On each side of a patrol robot, a 20 mm thick rocker plate carries a drive wheel and a castor, and rocks 6° each way on a fixed 12 mm pin. Design the piece that joins the plate to the pin's bushes.

Measured outward from the plate's inner face:
- The plate has a 20 mm hole for it, with four M5 threads on a 36 mm circle round it; cap screws with 8.5 mm heads go in from the outside, at 20 mm.
- The pin is held by two blocks, whose facing sides are at −1.2 and 88.8 mm.
- Two flanged bushes are bought: 12 mm bore, 14 mm outside, 17 mm long with their 1 mm flanges, which run against the blocks.

Wheel and castor push up with 305 N together at rest, and up to twice that when someone pushes the robot hard. That force acts at 102 mm, beyond the outer bush. The place is under the floor, near wet tyres. Twenty a year.

The load acts beyond the outer bush, so the two must stand far apart. I use nearly all the room: the tube is 87.6 mm long, which leaves 0.4 mm of end play with both flanges. The bushes' centres are then 72.6 mm apart, and the outer one carries 305 × 94.5/72.6, or about 400 N, at rest. On a shorter tube, with the outer bush at half that distance from the inner one, it would carry about 800 N.

It is turned from aluminium 6061-T6, and the 14 mm bore is reamed through in one chucking, so that both bushes line up.

A 19.96 mm pilot goes right through the plate, and a 46 × 6 mm flange bears on its outer face with four 5.5 mm holes. The barrel beyond is 26 mm, which clears the screw heads by 0.75 mm. At the flange it sees 400 N × 54 mm = 22 N m, or about 14 MPa, and twice that under a hard push.

CAD program (build123d, mm):

```python
"""Pivot tube. It holds the rocker's two bushes far apart, under the wheels' load."""

import math
from build123d import *

ROCKER_T = 20
PIVOT_L = 120
PIVOT_BUSH, BUSH_FLANGE, PIVOT_PLAY = (12, 14, 17), (20, 1), 0.2  # ISO 3547 flanged bush: bore, outside, length
PIVOT_BLOCK = (40, 55, 15)
PIVOT_PILOT = 20
PIVOT_CIRCLE = 36
PIVOT_FLANGE = (46, 6)
PIVOT_GAP = BUSH_FLANGE[1] + PIVOT_PLAY
PIVOT_TUBE_L = PIVOT_L - 2 * (PIVOT_BLOCK[2] + PIVOT_GAP)
CLEAR = {3: 3.4, 4: 4.5, 5: 5.5, 6: 6.6, 8: 9}
DOWN = (Align.CENTER, Align.CENTER, Align.MAX)
CUT = Mode.SUBTRACT


def circle_of(count, d, start=0, at=(0, 0)):
    turns = [math.radians(start + 360 * k / count) for k in range(count)]
    return [(at[0] + d / 2 * math.cos(a), at[1] + d / 2 * math.sin(a)) for a in turns]


def level(z):
    """A face that looks up."""
    return Plane.XY.offset(z)


def on(plane, points):
    return [plane.location * Pos(x, y) for x, y in points]


def drill(places, d, depth):
    with Locations(*places):
        Cylinder(d / 2, depth, align=DOWN, mode=CUT)


def steps(sizes, start=0):
    """Corners (radius, z) of diameters and lengths that follow one another."""
    corners = []
    for d, length in sizes:
        corners += [(d / 2, start), (d / 2, start + length)]
        start += length
    return corners


def section(outside, inside=0, lead_in=0.5, start=0):
    """Half section of a round piece from (diameter, length) steps; every edge that stands out has a lead-in."""
    length = sum(step[1] for step in outside)
    corners = [Vector(c) for c in steps(outside, start) + steps(inside if isinstance(inside, list) else [(inside, length)], start)[::-1]]
    points = []
    for before, here, after in zip(corners[-1:] + corners, corners, corners[1:] + corners[:1]):
        come, go = here - before, after - here
        sharp = lead_in and here.X and come.cross(go).Z > 0 and min(come.length, go.length) > 1.4 * lead_in
        points += [here - come.normalized() * lead_in, here + go.normalized() * lead_in] if sharp else [here]
    with BuildSketch(Plane.XZ) as sketch:
        Polygon(*points, align=None)
    return sketch.sketch


with BuildPart() as part:
    revolve(section([(PIVOT_PILOT - 0.04, ROCKER_T), PIVOT_FLANGE, (26, PIVOT_TUBE_L - ROCKER_T - PIVOT_FLANGE[1])], PIVOT_BUSH[1]))
    drill(on(level(ROCKER_T + PIVOT_FLANGE[1]), circle_of(4, PIVOT_CIRCLE, 45)), CLEAR[5], PIVOT_FLANGE[1])

result = part.part
```
